We need 6.4 million of these a year, 128 in each 1200 V power module. Eight side by side connect one IGBT and its diode, both 9 mm wide, to the emitter track and share 150 A.

Measure x along the connection and z up from the copper tracks, in mm:
- Emitter track: x -11.5 and below. A busbar foot may stand on it from x -14.3.
- Diode: x -10 to -2.6, top at z 0.12.
- IGBT: x -2 to 10, top at z 0.12. A sense wire crosses it at x 7.5.
- The collector copper under both chips starts at x -10.5. It and the chips' edges can stand 1200 V from this part.
- A busbar passes overhead at z 3.8.

Both chips have copper top metal. Everything is under silicone gel, and heats and cools with the load.

Eight conductors must fit across a 9 mm chip and carry 150 A, or 19 A each. I use 0.4 mm copper wire, bent into loops and wedge-bonded. Eight give 1.0 mm². Aluminium of the same size would lose about 1.6 times as much heat.

One wire runs through four stitches: one on the track, one on the diode and two on the IGBT. The stitches between also cool it. At about 0.07 W/mm, the longest loop, some 6 mm of wire, gets only about 6 K hotter than its ends.

Each loop rises at 45° and passes 1.1 mm above the chips' faces. That keeps it off their edges and the collector copper, with gel between. Its top is 1.6 mm above the tracks, well below the busbar.

Stitches lie flat for at least 0.9 mm. The track stitch ends 1.0 mm before the busbar foot, and the last one stops 1.1 mm short of the sense wire.

The model, in build123d:

```python
"""Power bond."""

from build123d import *

CHIP_T = 0.12
DIODE_Y = -6.3
WIRE_D = 0.4
WIRE_R = 0.6
STITCH_L = 1.4
LOOP_H = 1.1
POWER_STITCHES = [(-12.6, 0), (DIODE_Y, CHIP_T), (0, CHIP_T), (5.5, CHIP_T)]


def span(ys, margin):
    """From a margin before the first place to a margin past the last."""
    return ys[0] - margin, ys[-1] + margin


def wire_path(stitches):
    """Corners of a bond wire's middle line: flat at each stitch, with a loop at 45 degrees between."""
    corners, top = [], LOOP_H + max(face for _, face in stitches)
    for at, face in stitches:
        a, b = span([at], STITCH_L / 2)
        corners += [(a - top + face, top), (a, face), (b, face), (b + top - face, top)]
    return [(u, z + WIRE_D / 2) for u, z in corners[1:-1]]


stitches = POWER_STITCHES

with BuildPart() as wire:
    with BuildLine(Plane.XZ) as path:
        FilletPolyline(wire_path(stitches), radius=WIRE_R)
    start, z = wire_path(stitches)[0]
    with BuildSketch(Plane((start, 0, z), z_dir=(1, 0, 0))):
        Circle(WIRE_D / 2)
    sweep(path=path.wire())

result = wire.part
```
